A drone's folding arm is held straight by a thumb-operated lever on the moving half of each joint. The lever grips a steel roller on the fixed half. Distances run from the lever's pivot, along the arm or square to it.

- Pivot: 4 mm pin between ears 12.4 mm apart.
- Roller: 8 mm across, 12.3 mm long, 20 mm along the arm, away from the thumb, and 0.3 mm outward. It can be adjusted by 0.3 mm either way, and is then clamped to its ear so that it cannot turn.
- Pull between roller and pivot: up to 1.6 kN. It must not work loose.
- Spring: 6 mm across, 15 N at 15 mm length. It stands 13 mm from the pivot on the thumb side, on a seat 6.5 mm inward.
- Release: pressed inward by a thumb, stopping at 14° on a flat 5 mm inward that ends 8 mm from the pivot.
- Safety bar, at the mid-arm joint only; the joint at the arm's root has none: it swings in from the thumb end and comes to rest 18.5 to 32.5 mm from the pivot, its outer face 6 mm outward. It must tighten the grip and block release.
- Outdoor use; 600 a year.

The lever has to pull hard, lock itself and still open under a thumb. I mill it from 7075 and hard-anodise it, because the hook rubs on steel.

The hook's face slopes by 6°, shallow enough for friction to hold it. It reaches 1.6 mm past the roller's centre, and 1.2 mm of room above the roller lets it follow wear.

The neck is 12 mm wide, to run between the ears, and 7.7 mm deep at its thinnest. The pull acts 9 mm off the neck's middle: 1,600 N × 9 mm over 119 mm³ gives 121 MPa, plus 17 MPa direct. That leaves room for the notch effect at the throat, which has a 2.1 mm radius.

Beyond the ears the paddle widens to 24 mm for the thumb. Under it a lug with a ramp, 1.1 mm high over 3 mm, lets the bar ride up and drive the wedge home. A slope behind the lug stops the bar. A 6.5 mm pocket holds the spring, and a heel meets the flat at 14°.

The model, in CadQuery:

```python
"""Latch lever. A hook at one end and a paddle at the other, about its pivot; a heel meets the flat when it is pressed.
The spring drops the hook's face behind the roller (the catch cam) like a wedge. At mid-arm the safety bar (the bail) then rides up the lug under the paddle,
drives the wedge 0.7 further, which draws the joint tight with about 850 N, and goes past centre against the slope behind the lug."""

import math
import cadquery as cq

ARM_PEG_X = 32
LATCH_Y, PIVOT_X, CATCH_X = -23, 12, -8
LATCH_PIN_D = 4
CAM_D = 8
CAM_THROW = 0.3
PAD_Y = -18
LEVER_HALF, PADDLE_HALF, PADDLE_X, LEVER_L, THROAT_R = 6, 12, 30, 41, 2.1
WEDGE, HOOK_TIP, TAKE_UP = 6, 1.6, 1.2  # the hook's face locks itself; it reaches past the cam's centre, and has room to follow wear
HOOK_NECK = (8.5, 7)  # from the throat's roof to the lever's back, at the hook and over the pivot
LUG_RAMP, LUG_LIFT = (0.3, 3), 1.1  # the bail rides up the lever's lug: where the ramp begins beyond the bail's pivots, its length and its rise
SPRING_X = 25
SPRING_POCKET = 6.5
SPRING_TOP = -31.5
BAIL_T = 2.5
BAIL_REACH = 26.5
BAIL_WEB = (-1.5, 12.5)
LATCH_LIFT = 14


def sin(a):
    return math.sin(math.radians(a))


def cos(a):
    return math.cos(math.radians(a))


def tan(a):
    return math.tan(math.radians(a))


def turned(point, a):
    return point[0] * cos(a) - point[1] * sin(a), point[0] * sin(a) + point[1] * cos(a)


def near(body, *points):
    """The upright edge nearest to each point of the profile."""
    upright = body.edges("|Z")
    return body.newObject([min(upright.vals(), key=lambda e: (e.Center() - cq.Vector(x, y, 0)).Length) for x, y in points])


catch, cam_r = CATCH_X - PIVOT_X, CAM_D / 2
face, roof = catch - cam_r / cos(WEDGE), -CAM_THROW - cam_r - TAKE_UP
heel = turned((7, PAD_Y - LATCH_Y), -LATCH_LIFT)
pivots, rest = ARM_PEG_X - PIVOT_X, -BAIL_REACH - BAIL_T - LATCH_Y
slope, waist = pivots + BAIL_WEB[0] - THROAT_R * tan(25), rest + 1.6
crest, nose = (pivots + LUG_RAMP[0], rest), (pivots + sum(LUG_RAMP), rest - LUG_LIFT)
hook = (*((face - (y + CAM_THROW) * tan(WEDGE), y) for y in (roof, HOOK_TIP - CAM_THROW)), (catch - 6, HOOK_TIP - CAM_THROW), (catch - 10.5, -4.5), (catch - 8.5, roof - HOOK_NECK[0]))
back, paddle = (0, roof - HOOK_NECK[1]), ((20, -15), (LEVER_L, -15.5), (LEVER_L, -12.6), (pivots + 1, -12.2))
side = [crest, (slope, rest), (slope - 1.6 / tan(50), waist), (8.5, waist), heel, (0, 4.2), (-9, 3.9), (-13, roof), *hook, back, *paddle, nose]

lever = (
    cq.Workplane("XY", origin=(0, 0, -PADDLE_HALF))
    .polyline(side[::-1])
    .tangentArcPoint(crest if side[0] != crest else nose, relative=False)
    .close()
    .extrude(2 * PADDLE_HALF)
)
lever = near(lever, hook[0], (-13, roof), paddle[3], (slope, rest), (8.5, waist)).fillet(THROAT_R)
lever = near(lever, back, paddle[0]).fillet(12)
lever = near(lever, hook[4]).fillet(4)
lever = near(lever, *paddle[1:3], hook[3], (-9, 3.9)).fillet(1)

for z in (-PADDLE_HALF, LEVER_HALF):
    lever = lever.cut(
        cq.Workplane("XY", origin=(-40, -20, z)).box(40 + PADDLE_X - PIVOT_X, 40, PADDLE_HALF - LEVER_HALF, centered=False)
    )
lever = lever.cut(cq.Workplane("XY", origin=(0, 0, -LEVER_HALF)).circle(LATCH_PIN_D / 2).extrude(2 * LEVER_HALF))
lever = lever.cut(
    cq.Workplane("XZ", origin=(SPRING_X - PIVOT_X, SPRING_TOP - LATCH_Y, 0)).circle(SPRING_POCKET / 2).extrude(-7)
)

result = lever
```
